- Outboard half of a toy robot's left leg and boot, on which the wheel drive is mounted.
- Datum: x 0 at the seam, outward positive; y back from the hip axis; z from the floor.
- Drive: its plate rests at x 8 on two 2 mm screws at (y, z) −2.8, 51.5 and 15, 26.1. Its case ends at x 17.6; a 5.6 mm pad round the axle (y −25, z 17) reaches x 18.9.
- Wheels, 8 mm wide and 9.4 mm over the hub: R17 at the axle, R13 at y 28, z 13 on a 3 x 20 mm pin centred on the seam.
- The inner half brings 2.6 mm screws at −33, 48.5; 31, 48.5; 8, 16; 0, 66, and meets this half's bosses at x 5.
- A side panel on the face at x 21 has 4.2 mm bosses reaching in to x 17, at −22, 47 and 30, 35, screwed from inside.
- Front trims (lightning marks) at z 15.6, 30.1, 44.6 have 5 mm wide lugs centred on the seam, and webs to x 14.8 whose hooks reach x 16.4 behind the wall.
- The boot must catch tipping. 100,000 a year.

Apart from the panel, everything here is fitted from the seam side, so bosses, ribs and pin seat all stand along x. The half then leaves a plain two-part mould. It is ABS with 2 mm walls.

Two bosses carry the drive's plate at x 8. A ring on the wall takes the 5.6 mm pad with 0.1 mm a side, so the case is also held at the axle, where the wheel's load enters. The wall's inside is at x 19, only 0.1 mm beyond the pad, and backs it.

The idler's pin lies in a boss on a web that stands on the sole.

The panel's bosses drop into 4.5 mm sockets with a 1.6 mm floor. Their screws go in from inside, so no head shows.

Four 5.5 mm bosses take the leg's screws. A rebate round the seam receives the other half's tongue. Skids at toe and heel stand 1 mm off the floor and meet it when the robot nods.

The model, in build123d:

```python
"""Left leg outer."""

import math
from functools import cache
from build123d import *

WALL, THIN_WALL, RIB = 2.0, 1.6, 1.2
DRAFT = 1.0
RIB_DRAFT = 0.6
PIN_DRAFT = 0.55
SEAM = 0.15  # each rim stands back from the parting, so that the seam is a clean line
LIP, LIP_HIGH = 0.9, 1.2  # tongue and rebate round a seam
PLAY = 0.15  # a side, in moulded bearings and pockets
INNER, OUTER = -1, 1
BIG = dict(d=2.6, pilot=2.1, clear=2.8, boss=5.5, well=5.4)
SMALL = dict(d=2.0, pilot=1.6, clear=2.2, boss=4.2, well=4.3)
WELL_WALL, WELL_FLOOR, SOCKET_DEEP = 1.3, 1.6, 1.0
HIP_Z = 81
BOOT_HALF, BOOT_FRONT, BOOT_BACK, SOLE_Z, BOOT_TOP, BOOT_EDGE = 21, -46, 44, 2.3, 60.5, 3.2
SKID_YS, SKID_Z, SKID_HALF = (-42, 40.2), 1, 14
BEAD_R, BEAD_PROUD = 6.5, 0.8
THIGH_HALF, THIGH_FOOT, THIGH_HEAD, THIGH_TOP, THIGH_EDGE = 15.8, 27.8, 13.5, 96, 7.5
PANEL = (-41, 39, 8, 57)  # side panels: front, back, bottom, top
BULGE = 3
PANEL_CORNER = 6
RELIEF = 1.6
MARK_ZS = (44.6, 30.1, 15.6)
HIP_STEM = 13
HIP_STEM_CORNER = 2
HIP_STEM_END = -6
HIP_SCREW_Z = 3.4
HIP_WAY = 9.6
HIP_WAY_TOP = 0.7
PRESS = 0.05
LEG_SCREWS, LEG_MEET, PANEL_SCREWS, PANEL_SEAT = [(-33, 48.5), (31, 48.5), (8, 16), (0, 66)], 5, [(-22, 47), (30, 35)], 17
WHEEL_Y = -25
WHEEL_R = 17
WHEEL_HALF = 4
IDLER_Y = 28
IDLER_R = 13
BUSH_D, BUSH_LONG = 5, 3  # sintered bush to ISO 2795
AXLE_D = 3
IDLER_PIN = 20
BORE_PLAY = 0.15
HUB_HALF = 4.7
IDLER_BOSS_D = 6.6
MODULE = 0.5
STAGES = [(8, 32), (10, 38), (10, 42)]  # pinion and wheel teeth, from the motor down: 63.8 to 1
TRAIN_SLOPE = 35
PLATE_X = 6.5
CASE_X = 8
CASE_FLOOR_X = 16.4
CASE_WALL = 1.2
DRIVE_SCREW = (38, 15.5)
MOTOR_CAN = 25
MOTOR_BOSS = (10, 2.3)
MOTOR_FLOAT, SHAFT_POCKET = 0.2, 0.6
MARK_LUG = 2.5
MARK_WEB = 14.8
MARK_WEB_HIGH = 2.2
UNIT = {"x": Vector(1, 0, 0), "y": Vector(0, 1, 0), "z": Vector(0, 0, 1)}
sin = lambda degrees: math.sin(math.radians(degrees))
cos = lambda degrees: math.cos(math.radians(degrees))
tan = lambda degrees: math.tan(math.radians(degrees))


def plane(axis, at):
    """The sketch plane across an axis; its coordinates are (y, z), (x, z) or (x, y)."""
    return {"x": Plane.YZ.offset(at), "y": Plane.XZ.offset(-at), "z": Plane.XY.offset(at)}[axis]


def inset(corners, by):
    """Corners (u, v) or (u, v, radius), anticlockwise, with every side moved inward."""
    if sum(a[0] * b[1] - b[0] * a[1] for a, b in zip(corners, corners[1:] + corners[:1])) < 0:
        corners = corners[::-1]
    moved = []
    for before, here, after in zip(corners[-1:] + corners[:-1], corners, corners[1:] + corners[:1]):
        p = Vector(*here[:2])
        a, b = (p - Vector(*before[:2])).normalized(), (Vector(*after[:2]) - p).normalized()
        p += Vector(-a.Y - b.Y, a.X + b.X) * (by / (1 + a.dot(b)))
        radius = here[2] - math.copysign(1, a.cross(b).Z) * by if len(here) > 2 and here[2] else 0
        moved.append((p.X, p.Y, radius if radius > 0.2 else 0))
    return moved


def outline(corners, by=0):
    """A sketch through corners, rounded where they have a radius."""
    corners, turns = inset(list(corners), by), []
    for before, here, after in zip(corners[-1:] + corners[:-1], corners, corners[1:] + corners[:1]):
        p, r = Vector(*here[:2]), here[2]
        a, b = (Vector(*before[:2]) - p).normalized(), (Vector(*after[:2]) - p).normalized()
        half = a.get_angle(b) / 2
        turns.append((p + a * (r / tan(half)), p + (a + b).normalized() * (r / sin(half) - r), p + b * (r / tan(half))) if r else (p,))
    edges = []
    for turn, following in zip(turns, turns[1:] + turns[:1]):
        if len(turn) == 3:
            edges.append(Edge.make_three_point_arc(*turn))
        if (turn[-1] - following[0]).length > 1e-6:
            edges.append(Edge.make_line(turn[-1], following[0]))
    return Face(Wire(edges))


def rect(u0, u1, v0, v1, r=0):
    return outline([(u0, v0, r), (u1, v0, r), (u1, v1, r), (u0, v1, r)])


def square(size, r):
    return rect(-size / 2, size / 2, -size / 2, size / 2, r)


def disc(r, u=0, v=0):
    return Face(Wire.make_circle(r, Plane((u, v, 0))))


def prism(sketch, axis, start, end, lean=0, edge=0):
    """A sketch extruded from start to end, narrowing by the draft angle, its far edge rounded."""
    way = UNIT[axis] * math.copysign(1, end - start)
    with BuildPart() as body:
        extrude(plane(axis, start) * sketch, amount=abs(end - start), dir=way)
        if lean:
            draft([f for f in body.faces() if abs(f.normal_at().dot(way)) < 0.5], Plane(UNIT[axis] * start, z_dir=way), lean)
        if edge:
            fillet(body.faces().sort_by(Axis((0, 0, 0), way))[-1].edges(), edge)
    return body.solid()


def block(x0, x1, y0, y1, z0, z1):
    return Solid.make_box(abs(x1 - x0), abs(y1 - y0), abs(z1 - z0), Plane((min(x0, x1), min(y0, y1), min(z0, z1))))


def half_space(axis, at, side):
    return prism(rect(-200, 200, -200, 200), axis, at, side * 200)


def turned(section, axis, at=(0, 0), arc=360):
    """A section of (radius, place along the axis) revolved about that axis through the point at."""
    across = {"x": UNIT["y"], "y": UNIT["x"], "z": UNIT["x"]}[axis]
    origin = plane(axis, 0).from_local_coords(at)
    with BuildPart() as body:
        revolve(Plane(origin, x_dir=across, z_dir=across.cross(UNIT[axis])) * outline(section), Axis(origin, UNIT[axis]), arc)
    return body.solid()


def peg(axis, at, start, end, d, lean=0):
    """A round boss or hole, d across at start, narrowing by the draft angle."""
    return turned([(0, start), (d / 2, start), (d / 2 - abs(end - start) * tan(lean), end), (0, end)], axis, at)


def rib(sketch, axis, tip, side):
    """A rib that grows from its tip to the wall on that side; the room trims it."""
    return prism(sketch, axis, tip, side * 42, -RIB_DRAFT)


def boss(axis, at, tip, side, d):
    return peg(axis, at, tip, side * 42, d, -RIB_DRAFT)


def pilot(axis, at, mouth, floor, screw):
    """The hole that a tapping screw cuts its thread in, with a lead-in."""
    r, way = screw["pilot"] / 2, math.copysign(1, floor - mouth)
    return turned([(0, mouth - way), (r + 0.25, mouth - way), (r + 0.25, mouth), (r, mouth + way * 0.3), (r - abs(floor - mouth) * tan(PIN_DRAFT), floor), (0, floor)], axis, at)


def well_tube(axis, at, meet, side, screw=BIG):
    """The tube round a screw's well; it reaches over the parting and takes the other half's boss in a socket."""
    return boss(axis, at, meet - side * SOCKET_DEEP, side, screw["well"] + 2 * WELL_WALL)


def well(axis, at, meet, side, screw=BIG):
    return peg(axis, at, meet + side * WELL_FLOOR, side * 44, screw["well"], -RIB_DRAFT)


def screw_way(axis, at, meet, side, screw=BIG):
    """The socket for the boss and the clearance hole under a well."""
    r, mouth = screw["boss"] / 2 + 0.1, meet - side * (SOCKET_DEEP + 0.1)
    return turned([(0, mouth), (r + 0.2, mouth), (r, mouth + side * 0.4), (r, meet),
                   (screw["clear"] / 2, meet), (screw["clear"] / 2, meet + side * 2.5), (0, meet + side * 2.5)], axis, at)


def lip(body, axis, side, tongue, within=None):
    """The tongue that stands on a half's rim, or the rebate that takes it."""
    rim = lambda wall: body(side, wall).faces().sort_by(Axis((0, 0, 0), UNIT[axis] * side))[0]
    band = rim(WALL - LIP).cut(rim(WALL)) if tongue else rim(WALL - LIP - 0.1).cut(rim(WALL + 0.2))
    start = band.faces()[0].center().dot(UNIT[axis])
    if within:
        band = band & (plane(axis, start) * within)
    end = -side * LIP_HIGH if tongue else side * (LIP_HIGH + 0.1)
    return [Solid.extrude(face, UNIT[axis] * (end - start)) for face in band.faces()]


BOOT = [(BOOT_FRONT, SOLE_Z, 3.8), (BOOT_BACK, SOLE_Z, 3.8), (BOOT_BACK, BOOT_TOP, 7), (BOOT_FRONT, BOOT_TOP, 8)]
THIGH = [(-THIGH_FOOT, BOOT_TOP - 8), (THIGH_FOOT, BOOT_TOP - 8), (THIGH_HEAD, THIGH_TOP, 9), (-THIGH_HEAD, THIGH_TOP, 9)]
BEAD = (BOOT_FRONT - BEAD_PROUD + BEAD_R, BOOT_TOP + BEAD_PROUD - BEAD_R)


def panel_outline(by=0, top=PANEL[3]):
    return rect(PANEL[0] + by, PANEL[1] - by, PANEL[2] + by, top - by, PANEL_CORNER - by)


@cache
def leg_body(side, wall=0):
    start = side * SEAM
    with BuildPart() as thigh:
        add(prism(outline(THIGH, wall), "x", start, side * (THIGH_HALF - wall), DRAFT))
        fillet([e for e in thigh.edges().group_by(Axis.X)[-1 if side == OUTER else 0] if e.center().Z > BOOT_TOP], THIGH_EDGE - wall)
    with BuildPart() as body:
        add(prism(outline(BOOT, wall), "x", start, side * (BOOT_HALF - wall), DRAFT, BOOT_EDGE - wall))
        add(thigh.part)
        if not wall:
            add(prism(disc(BEAD_R, *BEAD), "x", start, side * (BOOT_HALF - 0.6), DRAFT, 2.4))
        if side == INNER:
            add(prism(panel_outline(wall), "x", wall + 0.5 - BOOT_HALF, wall - BOOT_HALF - BULGE, DRAFT, 0 if wall else 1.5))
    return body.solid()


CENTRES = [MODULE * (pinion + wheel) / 2 for pinion, wheel in STAGES]
MOTOR_AT = sum(CENTRES)
BULGE_X = WALL - BOOT_HALF - BULGE  # the inner wall of the boot
CASE_TOP_X, AXLE_PAD_D = CASE_FLOOR_X + CASE_WALL, 5.6
BUSH_X = -HUB_HALF - 0.3


def on_train(along, across=0):
    """(y, z) in the boot of a place on the gear train."""
    return (WHEEL_Y + along * cos(TRAIN_SLOPE) - across * sin(TRAIN_SLOPE), WHEEL_R + along * sin(TRAIN_SLOPE) + across * cos(TRAIN_SLOPE))


DRIVE_SCREWS = [on_train(DRIVE_SCREW[0], s * DRIVE_SCREW[1]) for s in (1, -1)]


def track_pattern():
    """The relief on the inner half's side, not on this half: a track round three wheels, under rows of bars."""
    track = lambda by: rect(PANEL[0] + 4.5 + by, PANEL[1] - 4.5 - by, PANEL[2] + 2.2 + by, 39.5 - by, 5.5 - by)
    wheels = [disc(r, y, z).cut(disc(r - 2, y, z)).face() for y, z, r in ((-24, 25, 8), (-4.5, 28, 6), (22.5, 23, 7))]
    bars = [rect(y0, y1, z - 1, z + 1, 0.9) for y0, y1, z in ((-16, -4, 44), (0, 24, 44), (-26, 24, 52.5))]
    return [track(0).cut(track(2.2)).face(), *wheels, *bars]


def leg_notches(side):
    """Openings in the sole for the wheels, and in the front seam for the lugs and webs of the lightning marks."""
    sole = [prism(rect(y - half, y + half, 0, SOLE_Z + WALL + 1), "x", -side * 2, side * (WHEEL_HALF + 1), DRAFT) for y, half in ((WHEEL_Y, 12.8), (IDLER_Y, 10.7))]
    lugs = [block(-MARK_LUG - 0.1, MARK_LUG + 0.1, BOOT_FRONT - 1, BOOT_FRONT + 3, z - MARK_WEB_HIGH - 0.25, z + MARK_WEB_HIGH + 0.25) for z in MARK_ZS]
    webs = [prism(rect(BOOT_FRONT - 1, BOOT_FRONT + 3, z - side * 0.25, z + side * (MARK_WEB_HIGH + 0.25)), "x", -side * 2, side * (MARK_WEB + 0.1), RIB_DRAFT) for z in MARK_ZS]
    return sole + lugs + webs


def hip_way():
    return rect(-HIP_WAY / 2, HIP_WAY / 2, -HIP_WAY / 2, HIP_WAY_TOP, 1)


@cache
def leg_recesses(side):
    if side == OUTER:
        return [peg("x", at, PANEL_SEAT, BOOT_HALF + 1, SMALL["boss"] + 0.3, -DRAFT) for at in PANEL_SCREWS]
    socket = Pos(0, HIP_Z) * square(HIP_STEM + 0.12, HIP_STEM_CORNER + 0.06)
    return [*(well("x", at, LEG_MEET, INNER) for at in LEG_SCREWS), prism(socket, "x", -THIGH_HALF - 1, HIP_STEM_END, RIB_DRAFT)]


def axle_seat(at, tip, side, d):
    """A boss for a wheel's axle, on a web that stands on the sole and runs on above it."""
    y, z = at
    return [boss("x", at, tip, side, d), rib(rect(y - RIB / 2, y + RIB / 2, 0, z + 10), "x", side * (WHEEL_HALF + 1.4), side)]


@cache
def leg_half(side):
    idler, pin_end, motor = (IDLER_Y, IDLER_R), side * (IDLER_PIN / 2 + 0.3), on_train(MOTOR_AT)
    wall_x = BULGE_X if side == INNER else BOOT_HALF - WALL
    inside = [*axle_seat(idler, side * (HUB_HALF + 0.2), side, IDLER_BOSS_D), rib(rect(IDLER_Y, BOOT_BACK, IDLER_R - RIB / 2, IDLER_R + RIB / 2), "x", side * (WHEEL_HALF + 1.6), side)]
    r = (AXLE_D + BORE_PLAY) / 2
    holes = [turned([(0, side * HUB_HALF), (r + 0.4, side * HUB_HALF), (r, side * (HUB_HALF + 0.6)), (r - 0.05, pin_end), (r - 0.35, pin_end), (r - 0.45, wall_x), (0, wall_x)], "x", idler)]
    relief = [prism(outline([(y - 1.5, SOLE_Z + 1.2), (y - 0.9, SKID_Z, 0.7), (y + 0.9, SKID_Z, 0.7), (y + 1.5, SOLE_Z + 1.2)]), "x", side * SEAM, side * SKID_HALF, RIB_DRAFT)
              for y in SKID_YS]
    if side == INNER:
        tubes = [well_tube("x", at, LEG_MEET, INNER) for at in LEG_SCREWS]
        r = MOTOR_BOSS[0] / 2 + PLAY
        can_end = PLATE_X - MOTOR_CAN - MOTOR_FLOAT
        motor_ring = turned([(r, BULGE_X - 1), (r + 0.05, can_end - 0.4), (r + 0.4, can_end), (r + 1.3, can_end), (r + 1.4, BULGE_X - 1)], "x", motor)
        sleeve_end = HIP_STEM_END + WELL_FLOOR
        inside += [*tubes, *axle_seat(on_train(0), BUSH_X, INNER, BUSH_D + 2.8), motor_ring,
                   rib(Pos(0, HIP_Z) * square(HIP_STEM + 2 * THIN_WALL, HIP_STEM_CORNER + THIN_WALL), "x", sleeve_end, INNER),
                   *(rib(Pos(0, HIP_Z) * tie, "x", HIP_STEM_END, INNER) for tie in (rect(-25, 25, -RIB / 2, RIB / 2), rect(-RIB / 2, RIB / 2, 0, 20)))]
        r, floor = (BUSH_D - PRESS) / 2, BUSH_X - BUSH_LONG
        bush_seat = [(0, BUSH_X), (r + 0.3, BUSH_X), (r, BUSH_X - 0.3), (r, floor), (r - 0.4, floor), (r - 0.6, BULGE_X), (0, BULGE_X)]
        holes += [turned(bush_seat, "x", on_train(0)), *(screw_way("x", at, LEG_MEET, INNER) for at in LEG_SCREWS), peg("x", motor, BULGE_X + 0.1, BULGE_X - SHAFT_POCKET, 4.4, 30),
                  prism(Pos(0, HIP_Z) * hip_way(), "x", sleeve_end + 1, HIP_STEM_END - 1), peg("x", (0, HIP_Z + HIP_SCREW_Z), sleeve_end + 1, HIP_STEM_END - 1, BIG["clear"])]
        relief += [prism(face, "x", 0.5 - BOOT_HALF - BULGE, -BOOT_HALF - BULGE - RELIEF, 5) for face in track_pattern()]
    else:
        r = AXLE_PAD_D / 2 + 0.1
        pad_ring = turned([(r, BOOT_HALF), (r, CASE_TOP_X + 0.4), (r + 0.3, CASE_TOP_X + 0.1), (r + 1.4, CASE_TOP_X + 0.1), (r + 1.5, BOOT_HALF)], "x", on_train(0))
        inside += [*(boss("x", at, LEG_MEET, OUTER, BIG["boss"]) for at in LEG_SCREWS), *(boss("x", at, CASE_X, OUTER, SMALL["boss"]) for at in DRIVE_SCREWS),
                   *(boss("x", at, PANEL_SEAT - WELL_FLOOR, OUTER, SMALL["boss"] + 3) for at in PANEL_SCREWS), pad_ring]
        holes += [*(pilot("x", at, LEG_MEET, wall_x if at[1] < BOOT_TOP else THIGH_HALF - WALL, BIG) for at in LEG_SCREWS),
                  *(pilot("x", at, CASE_X, wall_x, SMALL) for at in DRIVE_SCREWS), *(peg("x", at, 10, BOOT_HALF, SMALL["clear"]) for at in PANEL_SCREWS)]
        relief += [peg("x", (0, HIP_Z + 4.5), THIGH_HALF - 1, THIGH_HALF + 1.2, 6, 10)]
        relief += [prism(rect(-9, 9, z - 1, z + 1, 0.9), "x", THIGH_HALF - 0.5, THIGH_HALF + 0.9, 5) for z in (HIP_Z - 4, HIP_Z - 10.5)]
    with BuildPart() as piece:
        add(leg_body(side))
        add(relief)
        add(leg_body(side, WALL).cut(*inside), mode=Mode.SUBTRACT)
        if side == INNER:
            add(lip(leg_body, "x", side, True) + [t & half_space("x", -1, OUTER) for t in tubes])
        else:
            add(lip(leg_body, "x", side, False), mode=Mode.SUBTRACT)
        add(leg_notches(side) + leg_recesses(side) + holes, mode=Mode.SUBTRACT)
    return piece.part


result = leg_half(OUTER)
```
